This is the rear half of the cover on a walking robot's right thigh. Datum: the hip centre, leg straight, y rearward, z up.

- Thigh frame: two M3 threads 9 mm either side of the middle, z = −66.5, in a face at y = 30.
- Front half: meets this one at y = 0, 86 to 92 mm wide, with a 44 mm top radius. It has M3 inserts 36 mm inward at z = −92 and 40 mm outward at z = −52.
- Hip bracket: y = 30 to 36.5, 23 mm radius round the fore-and-aft axis, reaching inward. There it turns forward as a web, 39 to 45.5 mm inward, that runs on past y = 0 to y = −23. The whole bracket swings from 22° below horizontal to nearly upright.
- Hip drive: its face is 45.5 mm inward of the datum. From 51 mm inward, the drive and its mount reach 38.5 mm below the sideways axis through the datum, and the thigh rolls in toward them by 22°.
- A 6 mm cable with moulded plugs leaves rearward, 18 mm inward at z = −54.
- The folded shin takes the lower rear corner, below a line from y = 7, z = −130 to y = 50, z = −90.

Only handling loads; 40 a year.

Most of this shape is what has to be left out of it. I print it in PA12, 2 mm thick, because openings on three sides cost nothing extra there, and 40 a year don't justify a mould.

The bracket's sweep is cut to y = 38.5, 2 mm behind the bracket, and the rear skin at y = 44 closes the view. A window on the inner side clears the hip drive. The lower rear corner is cut off along the shin's line.

The cable's plugs can't pass a closed hole. I give it a 12 mm high slot with a slit to the window on the inner side. The slit is 5.5 mm wide, so the 6 mm cable is pressed through and stays in.

Four posts of 9 mm take the screws, two to the frame and two to the front half. All go in from behind, over 3 mm floors, with their heads sunk.

The part in CadQuery (millimetres):

```python
"""Right thigh back."""

import math

import cadquery as cq

THIGH = 170
CLEAR = 3.4  # ISO 273, medium
HEAD_ROOM = 6.2
LARGE_NOSE = 56  # pilot for a mounting ring
YAW_LENGTH = 55
LARGE_LINK_T = 6.5
HIP_ROLL_FACE = 30
THIGH_FOOT = 7
KNEE_TOP = 45
THIGH_FOOT_Z, THIGH_BACK = KNEE_TOP - THIGH + YAW_LENGTH, 30
WALL = 2
POST = 9
POST_FLOOR = 3
THIGH_R = 44
THIGH_COVER = [(-128, 43, -41, 43, 3.4), (-112, 45, -44, 44, 3.6), (-70, 46, -46, 44, 4), (-30, 45, -46, 44, 4.8), (THIGH_R, THIGH_R, -46, 44, 5.5)]


def section(z, half, y0, y1, n):
    """A shell's outline at one height. n: 2 an ellipse, 3 full, 6 nearly square."""
    mid, edges = (y0 + y1) / 2, []
    for way in (1, -1):
        turns = [k * math.pi / 400 for k in range(401)]
        fine = [
            cq.Vector(
                way * half * math.copysign(abs(math.cos(t)) ** (2 / n), math.cos(t)),
                mid + way * (y1 - mid) * (math.sin(t) ** (2 / n) if 0 < k < 400 else 0),
                z,
            )
            for k, t in enumerate(turns)
        ]
        run = [0]
        for a, b in zip(fine, fine[1:]):
            run.append(run[-1] + (b - a).Length)
        points = [fine[0]]
        for k in range(1, 12):
            s = run[-1] * k / 12
            i = max(j for j, r in enumerate(run) if r <= s)
            points.append(fine[i] + (fine[i + 1] - fine[i]) * ((s - run[i]) / (run[i + 1] - run[i])))
        points.append(fine[-1])
        pull = way * run[-1] / 12
        edges.append(
            cq.Edge.makeSpline(
                points,
                tangents=[cq.Vector(0, pull, 0), cq.Vector(0, -pull, 0)],
                parameters=list(range(13)),
                scale=False,
            )
        )
    return cq.Wire.assembleEdges(edges)


def barrel(row, depth):
    """Rows that close a shell's end as a barrel about y."""
    z, half, y0, y1, n = row
    mid, deep = (y0 + y1) / 2, (y1 - y0) / 2
    return [
        (z + depth * (1 - math.sqrt(1 - f * f)), half * f, mid - deep * (1 - 1.3 * (1 - f) ** 4), mid + deep * (1 - 1.3 * (1 - f) ** 4), n)
        for f in (0.12, 0.2, 0.3, 0.4, 0.5, 0.6, 0.7, 0.8, 0.87, 0.93, 0.97, 0.99, 1)
    ]


def even(rows):
    """Rows at even steps, on curves that pass through the given ones and never overshoot them."""
    steps = [math.hypot(b[0] - a[0], max(abs(v - u) for u, v in zip(a[1:4], b[1:4]))) for a, b in zip(rows, rows[1:])]
    rates = [[(v - u) / h for u, v in zip(a, b)] for a, b, h in zip(rows, rows[1:], steps)]
    slopes = [rates[0], *([2 * p * q / (p + q) if p * q > 0 else 0 for p, q in zip(a, b)] for a, b in zip(rates, rates[1:])), rates[-1]]
    out, count = [], max(round(sum(steps) / 11), 14)
    for i in range(count):
        s, k = i * sum(steps) / (count - 1), 0
        while k < len(steps) - 1 and s > steps[k]:
            s, k = s - steps[k], k + 1
        t, h = s / steps[k], steps[k]
        out.append([
            (1 + 2 * t) * (1 - t) ** 2 * a + t * (1 - t) ** 2 * h * p + t * t * (3 - 2 * t) * b + t * t * (t - 1) * h * q
            for a, b, p, q in zip(rows[k], rows[k + 1], slopes[k], slopes[k + 1])
        ])
    return out


def body(rows, wall=0):
    """A smooth solid through rows, closed by a barrel at the top; with a wall, the room inside it."""
    rows = even(rows[:-1] + barrel(rows[-1], -rows[-1][1])[::-1])
    if wall:
        inner = []
        for k, (z, half, y0, y1, n) in enumerate(rows):
            a, b = rows[max(k - 1, 0)], rows[min(k + 1, len(rows) - 1)]
            slopes = [(b[1] - a[1]) / (b[0] - a[0]), (a[2] - b[2]) / (b[0] - a[0]), (b[3] - a[3]) / (b[0] - a[0])]
            lean = max(slopes, key=abs)
            rise = wall * lean / math.hypot(1, lean)
            inset = [wall * math.hypot(1, s) - rise * s for s in slopes]
            inner.append([z + rise, half - inset[0], y0 + inset[1], y1 - inset[2], n])
        inner[0][0] = rows[0][0] - 0.5
        inner[-1][0] = rows[-1][0] - wall
        rows = inner
    return cq.Workplane(obj=cq.Solid.makeLoft([section(*row) for row in rows]))


def drill(places, d, start, end):
    """Cylinders along y at places (x, z)."""
    return cq.Workplane("XZ", origin=(0, start, 0)).pushPoints(places).circle(d / 2).extrude(start - end)


THIGH_SCREWS = [(x, THIGH_FOOT_Z + THIGH_FOOT / 2) for x in (-9, 9)]
THIGH_SEAM = [(-36, -92), (40, -52)]  # the leg's cable swings under the outer one

# A shell: its outer body less its room, with posts left standing in the room over each screw place
room = (
    body(THIGH_COVER, WALL)
    .cut(drill(THIGH_SCREWS, POST, THIGH_BACK, THIGH_BACK + 150))
    .cut(drill(THIGH_SEAM, POST, -1, 149))
)
back = cq.Workplane("XY").box(400, 200, 800).translate((0, 100, 0))
cover = body(THIGH_COVER).cut(room).intersect(back)

# the hip bracket swings here
HIP_R = 26
low = math.atan2(-48, -30) + math.acos(HIP_R / math.hypot(30, 48))
high = math.atan2(45, 70) - math.acos(HIP_R / math.hypot(70, 45))
arc = [(HIP_R * math.cos(t), HIP_R * math.sin(t)) for t in (low, (low + high) / 2, high)]
hip_start, hip_end = -LARGE_NOSE / 2 - 1, HIP_ROLL_FACE + LARGE_LINK_T + 2
cover = cover.cut(
    cq.Workplane("XZ", origin=(0, hip_start, 0))
    .moveTo(*arc[0])
    .threePointArc(arc[1], arc[2])
    .lineTo(70, 45)
    .lineTo(60, 90)
    .lineTo(-90, 90)
    .lineTo(-90, -64)
    .lineTo(-30, -48)
    .close()
    .extrude(hip_start - hip_end)
)

# clears the hip pitch module
cover = cover.cut(cq.Workplane("XY").box(27, 66, 46).edges("|X").fillet(6).translate((-46.5, -5, -39)))

# clearance holes, counterbored
for places, y in ((THIGH_SCREWS, THIGH_BACK), (THIGH_SEAM, 0)):
    cover = cover.cut(drill(places, CLEAR, y, y + POST_FLOOR))
    cover = cover.cut(drill(places, HEAD_ROOM, y + POST_FLOOR, y + POST_FLOOR + 50))

# cable way; the cable is pressed in from the side
cable_way = (
    cq.Workplane("XZ", origin=(0, 20, 0))
    .center(-18, -54)
    .slot2D(24, 12)
    .extrude(-40)
    .union(cq.Workplane("XY").box(36, 40, 5.5).translate((-42, 40, -50.75)))
)
cover = cover.cut(cable_way)

# clears the folded shin
cover = cover.cut(
    cq.Workplane("YZ", origin=(-60, 0, 0)).polyline([(7, -130), (50, -130), (50, -90)]).close().extrude(120)
)

result = cover.mirror("YZ")
```
